Hinged cover over the strip tray of an analyzer section. Staff lift it to load strips and look through it to see what is loaded; shut, it guards the moving tray. 1,000 a year.

Datum: the hinge axis, at the cover's rear.

- Hinge: two sleeves, 5 mm across, stand out from side plates 148 mm apart over their outer faces. Their heads' inner faces are 160 mm apart. An O-ring of 1.8 mm cord under each head must be squeezed about 0.4 mm against the cover, to hold it at any angle.
- Shut, it rests on the side plates' upper edges, 4 mm above the axis, from 23 to 69 mm in front.
- Strips reach 70 mm in front of the axis, 12 mm below it.
- The apron's top edge lies 34.5 mm below the axis, 88 mm in front.
- Open by about 111°, it leans on a sill whose front edge is 10 mm behind the axis and 8 mm above.
- Fixed walls stand 160 mm apart beside it.
- A magnet, 6 mm across and 2 mm thick, is glued under the top, 63 mm right of the middle and 51 mm in front of the axis. Shut, it closes a reed switch just below; with the cover open, the section's motors are off.

See-through, tough and made a thousand times a year: that points to injection-moulded polycarbonate, here smoked, with 2.5 mm walls.

The O-rings set the width. At the hinge the cover is 157.2 mm wide, which leaves 1.4 mm under each head for a 1.8 mm ring. Below that the sides flare by 1° of draft, to about 158 mm, still clear of the walls 160 mm apart.

The top's underside lies 4 mm above the axis, so the cover rests on the side plates over a long line. The steep front stands 94 mm before the axis, well clear of the strips, and ends 29 mm below it, over the apron. A 9 mm radius joins top and front; the outside edges along both sides have 2.5 mm.

The side walls' lower edge rises towards the hinge, and the mould parts along it. The back edge leans 3° so that the halves shut off cleanly. The two 5.2 mm hinge holes lie across the mould's draw and are drilled in a jig.

CAD program (CadQuery, mm):

```python
"""Tray cover. Origin: on its pivot."""

import math
import cadquery as cq

DRAFT, EDGE_R, ROOT_R = 1, 2.5, 1.2  # of the mouldings: degrees, outside edges, inside corners
SHUT_OFF = 3  # degrees, on edges along which a mould's halves shut on each other
DEPTH = 550
NOSE_Y = -DEPTH / 2
HOOD_W = 157
HOOD_WALL = 2.5
HOOD_PIVOT = (-181, 160)
HOOD_SHOULDER_R = 9
HOOD_PIN_D = 5
HOOD_TOP, HOOD_BACK = 166.5, -174
HOOD_FACE = [(HOOD_BACK, HOOD_TOP), (-262, HOOD_TOP), (NOSE_Y + 0.5, 139), (NOSE_Y, 131)]
HOOD_SKIRT = [(-235, 131), (-190, 154), (HOOD_BACK + 5, 154)]  # lower edge of its side walls


def shifted(points, by):
    """An open outline moved to the left of its way."""
    points = [cq.Vector(*p) for p in points]
    ways = [(b - a).normalized() for a, b in zip(points, points[1:])]
    lefts = [cq.Vector(-way.y, way.x) for way in ways]
    pairs = zip([lefts[0], *lefts], [*lefts, lefts[-1]])
    return [(p + (a + b) * (by / (1 + a.dot(b)))).toTuple()[:2] for p, (a, b) in zip(points, pairs)]


def hood_body(wall=0, below=0, behind=0):
    """The tray cover's outside, or with wall its inside, about the pivot; it may run on below and behind."""
    face = [(y - HOOD_PIVOT[0], z - HOOD_PIVOT[1]) for y, z in HOOD_FACE]
    (y0, z0), (y1, z1) = face[-2:]
    face = shifted(
        [
            (face[0][0] + behind, face[0][1]),
            *face[1:-1],
            (y1 - below * (y1 - y0) / (z1 - z0), z1 - below),
        ],
        wall,
    )
    top, bottom, half = HOOD_TOP - HOOD_PIVOT[1], z1 - below - 1, HOOD_W / 2 - wall
    flare = (top - bottom) * math.tan(math.radians(DRAFT))
    heel = (face[0][1] - face[-1][1]) * math.tan(math.radians(SHUT_OFF))

    drafted = (
        cq.Workplane("XZ")
        .polyline([(-half, top), (-half - flare, bottom), (half + flare, bottom), (half, top)])
        .close()
        .extrude(DEPTH, both=True)
    )
    body = (
        cq.Workplane("YZ")
        .polyline([*face, (face[0][0] + heel, face[-1][1])])
        .close()
        .extrude(HOOD_W, both=True)
        .edges(cq.selectors.NearestToPointSelector((0, *face[1])))
        .fillet(HOOD_SHOULDER_R - wall)
        .intersect(drafted)
    )
    return (
        body.faces("<X or >X")
        .edges()
        .filter(lambda e: e.Center().y < face[0][0] - 1 and e.Center().z > face[-1][1] + 1)
        .fillet(ROOT_R if wall else EDGE_R)
    )


def hood_blank():
    skirt = [(y - HOOD_PIVOT[0], z - HOOD_PIVOT[1]) for y, z in HOOD_SKIRT]
    under = (
        cq.Workplane("YZ")
        .polyline([*skirt, (skirt[-1][0], skirt[0][1])])
        .close()
        .extrude(HOOD_W, both=True)
    )
    return hood_body().cut(hood_body(HOOD_WALL, 5, 5)).cut(under)


pin_bore = cq.Workplane("YZ").circle((HOOD_PIN_D + 0.2) / 2).extrude(HOOD_W, both=True)

result = hood_blank().cut(pin_bore)
```
